A 1.7 m submarine model rests on a display stand, and this part carries the hull above the stand's base. The hull is a painted tube 204 mm across, lying on 2 mm of felt, with its axis 329 mm above the base's top face. The base is a wooden board 36 mm thick and 332 mm wide, open to fixings from below. Two of these parts share the boat, but while its insides are drawn out one of them can carry nearly all of it, up to 430 N. The hull must lift straight up and out. The stand is indoor furniture seen by visitors, so no fixings may show. Ten are needed a year.

The load is small and mostly straight down, so looks and sideways steadiness decide. I rout the part from 36 mm plywood, then stain and varnish it.

The saddle has a radius of 104 mm, hull plus felt, centred 329 mm above the foot. The board stops at 310 mm, 19 mm below the hull's axis. The saddle's mouth is then 204.5 mm wide and the hull lifts out freely, while the saddle still wraps about 159° of it. A width of 254 mm leaves horns 25 mm wide at the top and gives a broad foot within the base.

All fixings enter through the foot. Three 3.5 mm pilot holes, 38 mm deep, take 5 x 70 wood screws from under the base, and keep the plywood's edge from splitting. Two 10 mm holes, 32 mm deep, take dowels that place the part and resist a sideways push.

The part in build123d (millimetres):

```python
"""Upright. Lying flat, its foot on y = 0."""

from build123d import *

AXIS_HEIGHT = 365
HULL_D = 204
HULL_R = HULL_D / 2
BOARD = 36
UPRIGHT_W = 254
UPRIGHT_H = 310
FELT_T = 2
STAND_SCREWS, STAND_DOWELS, DOWEL_D, DOWEL_L, DOWEL_IN_BASE = (-96, 0, 96), (-48, 48), 10, 50, 20
WOOD_SCREW_L = 70
WOOD_PILOT = 3.5
CUT = Mode.SUBTRACT
SADDLE_R, SADDLE_Z = HULL_R + FELT_T, AXIS_HEIGHT - BOARD
PILOT_DEPTH = WOOD_SCREW_L - BOARD + 4
DOWEL_DEPTH = DOWEL_L - DOWEL_IN_BASE + 2


def upright_outline():
    with BuildSketch() as flat:
        Rectangle(UPRIGHT_W, UPRIGHT_H, align=(Align.CENTER, Align.MIN))
        with Locations((0, SADDLE_Z)):
            Circle(SADDLE_R, mode=CUT)
    return flat.sketch


with BuildPart() as upright:
    extrude(upright_outline(), BOARD)
    for places, d, depth in ((STAND_SCREWS, WOOD_PILOT, PILOT_DEPTH), (STAND_DOWELS, DOWEL_D, DOWEL_DEPTH)):
        with Locations(*[Location((x, 0, BOARD / 2), (90, 0, 0)) for x in places]):
            Hole(d / 2, depth)

result = upright.part
```
